An air cylinder pushes a slide forward from an upright bracket on a base plate. Two braces behind the bracket keep it from leaning. Design the brace.

Datum: the corner where the bracket's rear face meets the base.
- The bracket is 68 mm high. The cylinder's axis is 50 mm up.
- Each brace takes half of 360 N backwards, and half of 247 N forwards on the return.
- An M6 x 20 screw comes through the bracket 42 mm up, and reaches 12.5 mm past its rear face.
- Two M6 x 20 screws come up through the base, 10 and 28 mm behind the datum, and reach 14.5 mm above it.
- All three screws lie in the brace's middle plane. A connector stands 10 mm to one side of that plane.
- Dry indoor use; 24 a year.

The load is small: 180 N at 50 mm is 9 N m. What matters is a stiff triangle between bracket and base. I mill it from 6061 plate, as 24 a year need no special tooling.

It rises the bracket's full 68 mm and runs 52 mm back. The sloping edge starts 15 mm behind the bracket at the top and ends in a toe 8 mm high. At the foot the section modulus is 16 x 52² / 6 = 7,200 mm³, so the bending stress is little over 1 MPa.

The 16 mm thickness leaves 5 mm beside each M6 thread and stays 2 mm clear of the connector. The foot threads are 17 mm deep and the tie thread 15 mm, so no screw bottoms. Every hole lies in the middle plane, which lets the same piece serve on either side.

CAD program (CadQuery, mm):

```python
"""Gusset."""

import math
import cadquery as cq

PITCH = {3: 0.5, 4: 0.7, 5: 0.8, 6: 1}
POINT = math.tan(math.radians(31)) / 2  # length of a 118 degree drill point, per mm of diameter
BASE_T = 12
BRACKET_AT = (104, 0, BASE_T)
BRACKET_H = 68
GUSSET_L, GUSSET_T, GUSSET_TOP, GUSSET_TOE, GUSSET_TIE_Z = 52, 16, 15, 8, 54
GUSSET_SCREW_XS = (76, 94)


def round_tool(*corners):
    """A hole from its mouth down, by (diameter, depth) corners."""
    points = [(0, 0), *((d / 2, -depth) for d, depth in corners)]
    return cq.Workplane("XZ").polyline(points).close().revolve(360, (0, 0), (0, 1))


def tapped(d, depth):
    pitch = PITCH[d]
    core, pilot = d - pitch, depth + 2.5 * pitch
    return round_tool((d, 0), (d, depth), (core, depth), (core, pilot), (0, pilot + POINT * core))


gusset = (
    cq.Workplane("XZ")
    .polyline([(0, 0), (0, BRACKET_H), (-GUSSET_TOP, BRACKET_H), (-GUSSET_L, GUSSET_TOE), (-GUSSET_L, 0)])
    .close()
    .extrude(GUSSET_T / 2, both=True)
)

screw_hole = tapped(6, 17).rotate((0, 0, 0), (1, 0, 0), 180)
for x in GUSSET_SCREW_XS:
    gusset = gusset.cut(screw_hole.translate((x - BRACKET_AT[0], 0, 0)))

tie_hole = tapped(6, 15).rotate((0, 0, 0), (0, 1, 0), 90)
gusset = gusset.cut(tie_hole.translate((0, 0, GUSSET_TIE_Z - BRACKET_AT[2])))

result = gusset
```
